Under a shaken camera platform, this piece holds the upper universal joint of a strut that leans 45°. Datum is the joint's centre; the platform's underside is 10 mm above it. Seen from below, anticlockwise from the direction away from the strut, the platform has M1.6 screws at radius 3.7 mm on the 45° line, entering 1.8 mm, and 2 mm pins at radius 3 mm on the 135° line, entering 2 mm; there are two of each, on opposite sides of the centre. The joint's cross is 10.2 mm long, square to the strut and in its plane of lean, with a 3.175 mm pivot at each end seated from 5.4 to 7.8 mm out. The strut's own fork, 17 mm wide and 8.8 mm thick, passes 3.4 mm beyond the centre, with 2.4 mm chamfers along the end's long edges. Its ears stand 9.6 mm apart and join 5.8 mm down the strut. It swings ±11.2° about the pivots and leans ±18.6° in the plane of lean, or 12.8° and 21.5° with the drives' end buffers pressed in. Strut force is 65 N at up to 30 Hz. 180 a year.

The foot must sit flat while the ears follow a strut at 45°. I turn a round body with a 14 mm foot, then mill the ears, slot and pivot bore at that angle. The body flares to 16 mm, because the outer ear would otherwise lose part of its root.

The slot is 10.8 mm wide, leaving 0.3 mm at each end of the cross. The ears are 7 mm wide, with 1.9 mm of metal beside each 3.2 mm bore. Small holes from the ear tips feed glue to the seated pivots.

Notches beside the ears give the strut's fork room. At 18.6° of lean its chamfered end reaches 3.4 cos 18.6° + 2 sin 18.6° = 3.86 mm; at 11.2° of swing its corner then drops to 3.86 cos 11.2° + 8.5 sin 11.2° = 5.4 mm, and the notch floor is at 5.7 mm. With the buffers pressed in, the same sums give 3.90 and 5.68 mm. That corner hangs outside the round body, though: over the body's edge, 6.2 mm from the middle, the fork reaches 3.90 / cos 12.8° + 6.2 tan 12.8° = 5.4 mm, so 0.3 mm stays free.

303 stainless holds the M1.6 threads, which are only 2.4 mm deep to stay short of the ears' roots.

The part in CadQuery (millimetres):

```python
"""Left platform fork, drawn foot down from the joint's centre. In use it hangs foot up: z points down, and x away from the strut."""

import math
import cadquery as cq

PITCH = {1.6: 0.35, 2: 0.4, 2.5: 0.45, 3: 0.5, 4: 0.7, 5: 0.8, 12: 1}
POINT = 0.3  # height of a 118 degree drill point, in diameters
LEAD_IN = 0.3
SLIP = 0.02
LEAN = 45
PIVOT_BORE = 3.2
EAR_GAP = 0.3
FEED_D = 1
EAR_FEED_X = 6.6
SPIDER_L = 10.2
EAR_TIP, EAR_W, EAR_BACK, EAR_ROUND = 2.8, 7, 7.8, 2
FORK_D, FORK_HEAD_D, FLARE_ZS = 14, 16, (-5, -2)  # the flare lies between the strut fork's ears
FORK_FLOOR, FORK_FILLET, NOTCH_FLOOR, NOTCH_BACK, NOTCH_FILLET = 4.4, 1, 5.7, 6.5, 1.6
PLATFORM_FORK_H = 10
TOP_M = 1.6
TOP_SCREW_R = 3.7
TOP_PIN_R = 3
TOP_SCREW_ANGLE = 45
TOP_DEPTH = 2.4
TOP_PIN_D = 2
TOP_PIN_DEPTH = 2


def polar(radius, angle):
    return radius * math.cos(math.radians(angle)), radius * math.sin(math.radians(angle))


SIDES = (1, -1)
FORK_SLOT = SPIDER_L + 2 * EAR_GAP
FORK_TOP = (EAR_TIP + EAR_BACK) * math.cos(math.radians(LEAN))
EAR_FEEDS = [(side * EAR_FEED_X, 0) for side in SIDES]
LEAN_COS, LEAN_SIN = polar(1, LEAN)
CARDAN = cq.Plane((0, 0, 0), xDir=(LEAN_COS, 0, LEAN_SIN), normal=(-LEAN_SIN, 0, LEAN_COS))  # z along the strut, x the fork's pivot axis


def top_holes(side):
    """The screws and the pins of a platform fork, on its foot."""
    return [[polar(way * r, side * a) for way in SIDES] for r, a in ((TOP_SCREW_R, TOP_SCREW_ANGLE), (TOP_PIN_R, TOP_SCREW_ANGLE + 90))]


def stepped_hole(*rows):
    """A round hole by its rows of diameter and depth, running up from the origin."""
    corners = [(0, rows[0][1]), *((d / 2, depth) for d, depth in rows)]
    return cq.Workplane("XZ").polyline(corners).close().revolve(360, (0, 0, 0), (0, 1, 0))


def tap_drill(m):
    return round(m - PITCH[m], 2)


def drill_depth(m, depth):
    return depth + 2 * PITCH[m]


def tapped_hole(m, depth):
    sink, core, end = m + PITCH[m], tap_drill(m), drill_depth(m, depth)
    return stepped_hole((sink, 0), (m, (sink - m) / 2), (m, depth), (core, depth), (core, end), (0, end + POINT * core))


def pin_hole(d, depth):
    """Reamed, in a drilled hole that runs on a little."""
    drill = round(d - 0.2, 1)
    return stepped_hole((d + 2 * LEAD_IN, 0), (d, LEAD_IN), (d, depth), (drill, depth), (drill, depth + 0.6), (0, depth + 0.6 + POINT * drill))


def fork_notches():
    """Seen along the strut: room for the strut fork's ears."""
    far = 2 * FORK_D
    centres = [(far / 2 - NOTCH_BACK, side * (EAR_W + far) / 2) for side in SIDES]
    return cq.Sketch().push(centres).rect(far, far).reset().vertices().fillet(NOTCH_FILLET)


def fork(height):
    """A round fork whose ears lean with the strut; the origin is the cardan's centre. It flares, to give the outer ear a full root."""
    far, foot, head = 2 * FORK_D, FORK_D / 2, FORK_HEAD_D / 2
    pivot = cq.Plane((0, 0, 0), xDir=CARDAN.yDir, normal=CARDAN.xDir)
    across = cq.Plane((0, 0, 0), xDir=CARDAN.xDir, normal=-CARDAN.yDir)

    body = (
        cq.Workplane("XZ")
        .polyline([(0, -height), (foot - LEAD_IN, -height), (foot, LEAD_IN - height), (foot, FLARE_ZS[0]), (head, FLARE_ZS[1]), (head, FORK_TOP + 1), (0, FORK_TOP + 1)])
        .close()
        .revolve(360, (0, 0, 0), (0, 1, 0))
    )
    for plane, offset in ((CARDAN, EAR_TIP), (pivot, EAR_BACK)):
        body = body.cut(cq.Workplane(plane).workplane(offset=offset).rect(far, far).extrude(far))

    slot = cq.Sketch().push([(0, far / 2 - FORK_FLOOR)]).rect(FORK_SLOT, far).reset().vertices().fillet(FORK_FILLET)
    body = body.cut(cq.Workplane(across).placeSketch(slot).extrude(far, both=True))
    body = body.cut(cq.Workplane(CARDAN).workplane(offset=-NOTCH_FLOOR).placeSketch(fork_notches()).extrude(far))

    crown = [CARDAN.toWorldCoords(((FORK_SLOT / 2 + EAR_BACK) / 2, side * EAR_W / 2, EAR_TIP)).toTuple() for side in SIDES]  # of the outer ear
    body = body.edges(cq.selectors.NearestToPointSelector(crown[0]) + cq.selectors.NearestToPointSelector(crown[1])).fillet(EAR_ROUND)

    body = body.cut(cq.Workplane(pivot).circle(PIVOT_BORE / 2).extrude(far / 2, both=True))
    return body.cut(cq.Workplane(CARDAN).pushPoints(EAR_FEEDS).circle(FEED_D / 2).extrude(EAR_TIP))


side = 1

part, (screws, pins) = fork(PLATFORM_FORK_H), top_holes(side)
for x, y in screws:
    part = part.cut(tapped_hole(TOP_M, TOP_DEPTH).translate((x, y, -PLATFORM_FORK_H)))
for x, y in pins:
    part = part.cut(pin_hole(TOP_PIN_D + SLIP, TOP_PIN_DEPTH).translate((x, y, -PLATFORM_FORK_H)))

result = part
```
